A small hand valve lets nitrogen into a cryopump. We need the piece that connects this valve to the pump's KF25 port, so that it can be taken off as a unit.

Heights are from the joint face, upward. The port below is KF25 to ISO 2861, with a 40 mm rim. The centring ring is 26 mm outside and rises 2 mm above the face. The clamp grips on a 15° slope; it reaches 6 mm above the face and leaves an opening of 31 mm diameter round the axis.

The valve's body is stainless 304. Its 9.9 mm tail begins 2.5 mm above the face and runs up the axis; this joint is permanent and vacuum tight. A hand at the knob, 100 mm up, may push sideways with 50 N.

One side sees 1e-8 mbar, the other room air, at up to 80 °C. 300 a year are needed.

The port is much wider than the valve's tail, so this piece is a KF25 flange with a nearly closed middle. It is turned from 304 bar, because most of the centre stays solid and it has to weld to a 304 body.

The 40 mm rim is 3 mm thick at its edge, with the 15° clamping slope behind it. The recess is 26.2 mm across and 2.5 mm deep, and takes the centring ring's 2 mm lip.

Above the slope the flange is 28 mm across, which clears the clamp's opening by 1.5 mm all round. It is 6 mm high and so ends level with the clamp.

A 10 mm hole through the remaining 3.5 mm holds the tail upright for welding. The push at the knob makes 50 N x 94 mm = 4.7 N·m there. Round a 10 mm circle that is about 60 N per millimetre of weld.

CAD program (build123d, mm):

```python
"""Vent flange."""

from math import radians, tan
from build123d import *

KF25 = (40, 26.2, 28, 24, 28)
KF_RIM = 3
KF_RECESS = 2.5
KF_SLOPE = tan(radians(15))
KF_CAP_T = 6
VENT_TAIL = 10
CENTRE = [(0, 0)]


def boss(d, z0, z1, at=CENTRE, mode=Mode.ADD):
    with Locations(*[(x, y, (z0 + z1) / 2) for x, y in at]):
        Cylinder(d / 2, abs(z1 - z0), mode=mode)


def bore(d, z0, z1, at=CENTRE):
    boss(d, z0, z1, at, Mode.SUBTRACT)


def revolved(section, mode=Mode.ADD):
    revolve(Face(Wire.make_polygon([(d / 2, 0, z) for d, z in section])), Axis.Z, mode=mode)


def kf_flange(size, neck, length):
    """An ISO 2861 KF flange, its face on z = 0."""
    outside, recess = size[:2]
    revolved([(0, 0), (outside, 0), (outside, KF_RIM), (neck, KF_RIM + (outside - neck) / 2 * KF_SLOPE), (neck, length), (0, length)])
    bore(recess, 0, KF_RECESS)


with BuildPart() as part:
    kf_flange(KF25, KF25[2], KF_CAP_T)
    bore(VENT_TAIL, 0, KF_CAP_T)

result = part.part
```
